In a toy's foam disc launcher, a small gear motor turns this crank at 60 rpm to push discs along a flat track by 27 mm. The crank sits in a round well in the track's floor, 33.2 mm across and 9 mm deep. The motor's shaft stands upright in its centre, 3 mm across with a flat that leaves 2.5 mm, and ends 0.6 mm below the floor. The heads of the motor's two screws, 3.2 mm across and 4.5 mm to either side of the shaft's axis, stand 1.3 mm up from the well's bottom. Over the well slides an acetal pusher, from 0.1 to 4.3 mm above the floor, with a cross slot 3.24 mm wide; the soft discs pass over the well too, and must not catch in it. The motor stalls at 100 mN·m. It runs dry; 60,000 a year.

A 27 mm stroke needs a crank radius of 13.5 mm. A bare arm would leave the well open under the foam, so the crank is a full disc of 32.6 mm, which fills the well to 0.3 mm all round. Its top lies 0.3 mm below the floor, clear of pusher and discs.

The 3 mm pin stands 4 mm high and ends 0.6 mm under the pusher's top. At stall, in mid-stroke, it pushes with 100/13.5 = 7.4 N. With the force 2.2 mm up the pin, that is 7.4 x 2.2/2.65 = 6 MPa. A jam 15° from a dead point would raise it to 24 MPa. At a sharp root, which moulds with a corner of 0.1 mm, the peak would be 2.4 times as high, 58 MPa, and acetal yields at about 65. So the root has a radius of 0.3 mm, which brings the peak down to 42 MPa and still passes under the pusher, 0.4 mm above the disc.

The slot is acetal too, and dry that pair may squeak and wears far faster than acetal on steel, by about 0.0002 mm³ per N·m. But a turn slides only some 60 mm: even at 7.4 N, 10,000 turns wear off 0.9 mm³, a few hundredths of a millimetre round the pin. So acetal serves, and moulding forms pin, disc and flatted bore in one piece. The disc is 1.8 mm thick; a 6.4 mm hub below it makes the bore 7.2 mm long, and ends 0.2 mm above the screw heads. It is pressed on the shaft with 0.03 mm of interference, and the flat carries the torque. The pusher above keeps it from climbing off.

The part in build123d (millimetres):

```python
"""Feed crank. The pusher keeps it on its flatted shaft.

The origin lies on the shaft's axis in the disc's top face, 0.3 mm below the track's floor; z points up.
The general drawing aids also serve the toy's half shells.
"""

import math
from bisect import bisect
from functools import cache
from itertools import accumulate
from build123d import *

WALL = 1.8
DRAFT = 1
SKIN_DRAFT = 1.5
RIB_DRAFT = 0.6
SHUT_DRAFT = 3
CORNER, ROOT = 0.9, 0.5  # radius of an inside corner between walls, and at the root of a rib or a journal
PAST = 12  # how far a spigot may reach across a parting
DEEPEST = 64  # higher than any half shell


def corners(outline):
    return [p for item in outline for p in (item if isinstance(item, list) else [item])]


def mapped(outline, change):
    return [[change(p) for p in item] if isinstance(item, list) else change(item) for item in outline]


def rect(a0, a1, b0, b1):
    return [(a0, b0), (a1, b0), (a1, b1), (a0, b1)]


PRESS = 0.03  # interference on the shaft's diameter
CRANK_R = 13.5
CRANK_D = 32.6
CRANK_PIN = 3
PIN_ROOT = 0.3  # radius at the pin's root, low enough to pass under the pusher
CRANK_WELL = 9
PUSHER_H = 4.2
FEED_SHAFT = (3, 2.5, 10)


def polar(r, degrees, at=(0, 0)):
    return at[0] + r * math.cos(math.radians(degrees)), at[1] + r * math.sin(math.radians(degrees))


def slope(degrees):
    return math.tan(math.radians(degrees))


def inset(outline, by):
    """The outline with every side moved inward by that much."""
    ring = corners(outline)
    hand = math.copysign(1, sum(p[0] * q[1] - q[0] * p[1] for p, q in zip(ring, ring[1:] + ring[:1])))
    moved = {}
    for before, p, after in zip(ring[-1:] + ring, ring, ring[1:] + ring[:1]):
        u, v = (Vector(a[1] - b[1], b[0] - a[0]).normalized() for a, b in ((before, p), (p, after)))
        shift = (u + v) * (hand * by / (1 + u.dot(v)))
        moved[p] = p[0] + shift.X, p[1] + shift.Y
    return mapped(outline, moved.get)


def drawn(outline, place):
    """The outline as a closed wire, each point where place puts it."""
    points, edges = mapped(outline + outline[:1], lambda p: place(*p)), []
    if len(outline) == 1:
        return Wire([Edge.make_spline(points[0], periodic=True)])
    for k, item in enumerate(points[1:], 1):
        if isinstance(item, list):
            edges.append(Edge.make_spline([points[k - 1], *item, points[k + 1]]))
        elif not isinstance(points[k - 1], list):
            edges.append(Edge.make_line(points[k - 1], item))
    return Wire(edges)


def section_of(profile, place):
    """The profile as a face. A corner that has a third number is rounded by that radius."""
    face = Face(drawn(mapped(profile, lambda p: p[:2]), place))
    for a, b, radius in (p for p in corners(profile) if len(p) > 2):
        face = face.fillet_2d(radius, face.vertices().sort_by_distance(place(a, b))[:1])
    return face


def smoothed(rows, count=160):
    """Close rows on curves that pass through the given ones and never overshoot them."""
    steps = [math.hypot(q[0] - p[0], max(abs(v - u) for u, v in zip(p[1:4], q[1:4]))) for p, q in zip(rows, rows[1:])]
    rates = [[(v - u) / h for u, v in zip(p, q)] for p, q, h in zip(rows, rows[1:], steps)]
    slopes = [rates[0], *([2 * u * v / (u + v) if u * v > 0 else 0 for u, v in zip(p, q)] for p, q in zip(rates, rates[1:])), rates[-1]]
    out = []
    for i in range(count + 1):
        s, k = i * sum(steps) / count, 0
        while k < len(steps) - 1 and s > steps[k]:
            s, k = s - steps[k], k + 1
        t, h = s / steps[k], steps[k]
        out.append([(1 + 2 * t) * (1 - t) ** 2 * u + t * (1 - t) ** 2 * h * du + t * t * (3 - 2 * t) * v + t * t * (t - 1) * h * dv
                    for u, v, du, dv in zip(rows[k], rows[k + 1], slopes[k], slopes[k + 1])])
    return out


def grown(rows, by, count=16):
    """Evenly spaced rows of the surface that lies so far outside the rows' own (inside, if negative)."""
    fine = smoothed(rows)
    levels = [row[0] for row in fine]

    def value(column, b):
        k = min(max(bisect(levels, b), 1), len(fine) - 1)
        t = min(max((b - levels[k - 1]) / (levels[k] - levels[k - 1]), 0), 1)
        return fine[k - 1][column] * (1 - t) + fine[k][column] * t

    def rolled(column, way, b):
        reach = [way * value(column, b + by * math.sin(t / 8)) + by * math.cos(t / 8) for t in range(-12, 13)]
        return way * (max(reach) if by > 0 else min(reach))

    first, last = levels[0] - by, levels[-1] + by
    spots = [first + (b - levels[0]) * (last - first) / (levels[-1] - levels[0]) for b in levels]
    out = [(b, rolled(1, -1, b), rolled(2, 1, b), rolled(3, 1, b), value(4, b)) for b in spots]
    run = [0, *accumulate(math.dist(p[:4], q[:4]) for p, q in zip(out, out[1:]))]
    picks = [(min(bisect(run, s), len(run) - 1), s) for s in (run[-1] * k / count for k in range(count + 1))]
    return [[u + (v - u) * (s - run[k - 1]) / (run[k] - run[k - 1]) for u, v in zip(out[k - 1], out[k])] for k, s in picks]


def arch(a0, a1, high, fullness, lean):
    """Thirteen evenly spaced points (a, h) over half a section, whose flanks lean inward."""
    middle, half = (a0 + a1) / 2, (a1 - a0) / 2
    fine = []
    for k in range(201):
        c, rise = math.cos(k * math.pi / 200), abs(math.sin(k * math.pi / 200)) ** (2 / fullness) * (0 < k < 200)
        fine.append((middle + (half - min(lean * high, half / 2) * rise) * math.copysign(abs(c) ** (2 / fullness), c), high * rise))
    run = [0, *accumulate(math.dist(p, q) for p, q in zip(fine, fine[1:]))]
    picks = [(min(bisect(run, s), 200), s) for s in (run[-1] * k / 12 for k in range(13))]
    return [tuple(u + (v - u) * (s - run[k - 1]) / (run[k] - run[k - 1]) for u, v in zip(fine[k - 1], fine[k])) for k, s in picks], run[-1] / 12


class Side:
    """One side of a parting plane. Places are (a, b) in the plane and the height h above it, toward the mould's cavity."""

    def __init__(self, plane, way=1):
        self.plane, self.way, self.pull = plane, way, plane.z_dir * way

    def at(self, a, b, h=0):
        return self.plane.origin + self.plane.x_dir * a + self.plane.y_dir * b + self.pull * h

    def tilted(self, origin, degrees):
        """The same side, measured from another origin and along turned axes."""
        return Side(Plane(self.at(*origin), self.at(*polar(1, degrees)) - self.at(0, 0), self.plane.z_dir), self.way)

    def loft(self, *levels):
        """Straight faces between outlines, each given as (h, outline)."""
        return Solid.make_loft([drawn(outline, lambda a, b: self.at(a, b, h)) for h, outline in levels], ruled=True)

    def prism(self, outline, h0, h1, draft=DRAFT, true_at=None):
        """An outline drawn up from h0 to h1. It narrows on the way, or widens if the draft is negative."""
        level = h0 if true_at is None else true_at
        return self.loft(*((h, inset(outline, (h - level) * slope(draft))) for h in (h0, h1)))

    def notch(self, outline, high, draft=DRAFT):
        """An opening that runs out into the parting."""
        return self.prism(outline, -1, high, draft, true_at=0)

    def rib(self, outline, h0, h1=DEEPEST):
        """A rib that stands on the shell's inside and ends at h0."""
        return self.prism(outline, h0, h1, -RIB_DRAFT)

    def post(self, at, d, h0, h1, draft=DRAFT):
        """A round of diameter d at h0."""
        base = Plane(self.at(*at, h0), self.plane.x_dir * 0.6 + self.plane.y_dir * 0.8, self.pull)
        return Solid.make_cone(d / 2, d / 2 - (h1 - h0) * slope(draft), h1 - h0, base) if draft else Solid.make_cylinder(d / 2, h1 - h0, base)

    def lathe(self, at, profile):
        """A profile of (radius, h) turned about the pull."""
        return Solid.revolve(section_of(profile, lambda r, h: self.at(*polar(r, 53, at), h)), 360, Axis(self.at(*at), self.pull))

    def journal(self, profile):
        """A profile of (radius, b) turned about the b axis, which lies in the parting."""
        return Solid.revolve(section_of(profile, lambda r, b: self.at(0, b, -r)), 360, Axis(self.at(0, 0), self.plane.y_dir))

    def band(self, profile, stations, draft=3):
        """A profile of (a, h) drawn along b through stations (b, shift in a); its two flanks lean together."""
        leans = [slope(draft), *[0] * (len(stations) - 2), -slope(draft)]
        return Solid.make_loft([section_of(profile, lambda a, h: self.at(a + shift, b + lean * h, h)).outer_wire() for (b, shift), lean in zip(stations, leans)], ruled=True)

    def hull(self, points):
        return ConvexPolyhedron([tuple(self.at(*p)) for p in points], align=Align.NONE, mode=Mode.PRIVATE).solid()

    def rounded(self, solid, radius=CORNER):
        """The solid with all its edges rounded but those of its foot, which looks toward the parting."""
        foot = solid.faces().sort_by(Axis(self.at(0, 0), self.pull))[0]
        return solid.fillet(radius, solid.edges() - foot.edges())

    def softened(self, prism, radius=ROOT):
        """The prism with its edges along the pull rounded."""
        return prism.fillet(radius, prism.edges().filter_by(lambda edge: abs((edge % 0.5).dot(self.pull)) > 0.9))

    def coved(self, room):
        """The room in a shell, rounded where its wall meets the flat end at its least b."""
        end = room.faces().sort_by(Axis(self.at(0, 0), self.plane.y_dir))[0]
        return room.fillet(CORNER, end.edges().sort_by(SortBy.LENGTH)[-1:])

    def shut_off(self, core, b0=-400, b1=400, half=400):
        """The part of a core that stands out through an opening, cut off at a slant, on which the cavity shuts."""
        return core & self.prism(rect(-half, half, b0, b1), -40, 40, SHUT_DRAFT, true_at=0)

    def beyond(self):
        """All that lies on the other side of the parting."""
        return self.prism(rect(-500, 500, -500, 500), -100, 0, 0)

    def footing(self):
        """Stock for the spigots and bosses that reach across the parting."""
        return self.prism(rect(-400, 400, -400, 400), -PAST, -0.3, 0)

    def arches(self, rows, by, sunk):
        rows = grown([(r[0], r[1], r[2], r[3 if self.way > 0 else 4], r[5]) for r in rows], by)
        for b, a0, a1, high, fullness in rows:
            shear = slope(SKIN_DRAFT) * bool(sunk) * (1 - 2 * (b - rows[0][0]) / (rows[-1][0] - rows[0][0]))
            lean = slope(SKIN_DRAFT * max(1, fullness - 4))  # square sections need more draft
            points, step = arch(a0, a1, high + sunk, fullness, lean)
            ways = [(self.at(-lean, up * shear, up) - self.at(0, 0)) * step for up in (1, -1)]
            yield Edge.make_spline([self.at(a, b + shear * (h - sunk), h - sunk) for a, h in points], ways, parameters=list(range(13)), scale=False)

    @cache
    def body(self, rows, by=0):
        """This side's half of the smooth solid through the rows, grown by so much."""
        sunk = 0.6 - by / 20
        return Solid.make_loft([Wire([edge, Edge.make_line(edge @ 1, edge @ 0)]) for edge in self.arches(rows, by, sunk)])

    def whole(self, rows, by=0):
        """Both halves of that solid as one."""
        other = Side(self.plane, -self.way)
        return Solid.make_loft([Wire(pair) for pair in zip(self.arches(rows, by, 0), other.arches(rows, by, 0))])

    def panel(self, rows, outline, rise, true_at, draft=3):
        """A patch of the body's surface, raised by so much."""
        return self.body(rows, rise) & self.prism(outline, -2, DEEPEST, draft, true_at)

    def backing(self, rows, outline, rise, true_at, draft=3):
        """The room behind such a patch, which keeps the wall even."""
        return self.panel(rows, inset(outline, WALL), rise - WALL, true_at, draft)

    def dent(self, rows, outline, floor, true_at, draft=2):
        """What is taken away to sink a patch down to a surface that lies so far outside the body's."""
        return self.prism(outline, max(true_at - 16, -2), true_at + 16, -draft, true_at) - self.body(rows, floor)

    def facing(self, at, degrees):
        """A side that stands across this one at that place and is pulled along the parting; its b is this side's h."""
        pull = self.at(*polar(1, degrees)) - self.at(0, 0)
        return Side(Plane(self.at(*at), self.pull.cross(pull), pull))

    def seat(self, at, h):
        """Where a screw or pin stands, with its head toward the cavity."""
        return Location(Plane(self.at(*at, h), self.plane.x_dir, self.pull))

    def depth(self, solid, at):
        """How high the solid stands over that place."""
        return max((point - self.at(*at)).dot(self.pull) for point, _ in solid.find_intersection_points(Axis(self.at(*at), self.pull)))


def sides(plane):
    return Side(plane, 1), Side(plane, -1)


def level(z):
    return Plane.XY.offset(z)


FLAT, UNDER = sides(Plane.XY)

with BuildPart() as crank:
    add(UNDER.post((0, 0), CRANK_D, 0, WALL))
    add(UNDER.post((0, 0), 6.4, 1, CRANK_WELL - WALL))
    add(FLAT.post((0, -CRANK_R), CRANK_PIN, 0, PUSHER_H - 0.2, 0.5))
    fillet(crank.edges().filter_by(GeomType.CIRCLE).sort_by(SortBy.RADIUS)[1], PIN_ROOT)  # only the pin's top is a smaller circle
    with BuildSketch():
        Circle((FEED_SHAFT[0] - PRESS) / 2)
        with Locations((0, FEED_SHAFT[1] - FEED_SHAFT[0] / 2)):
            Rectangle(4, 2, align=(Align.CENTER, Align.MIN), mode=Mode.SUBTRACT)
    extrude(amount=-CRANK_WELL, mode=Mode.SUBTRACT)

result = crank.part
```
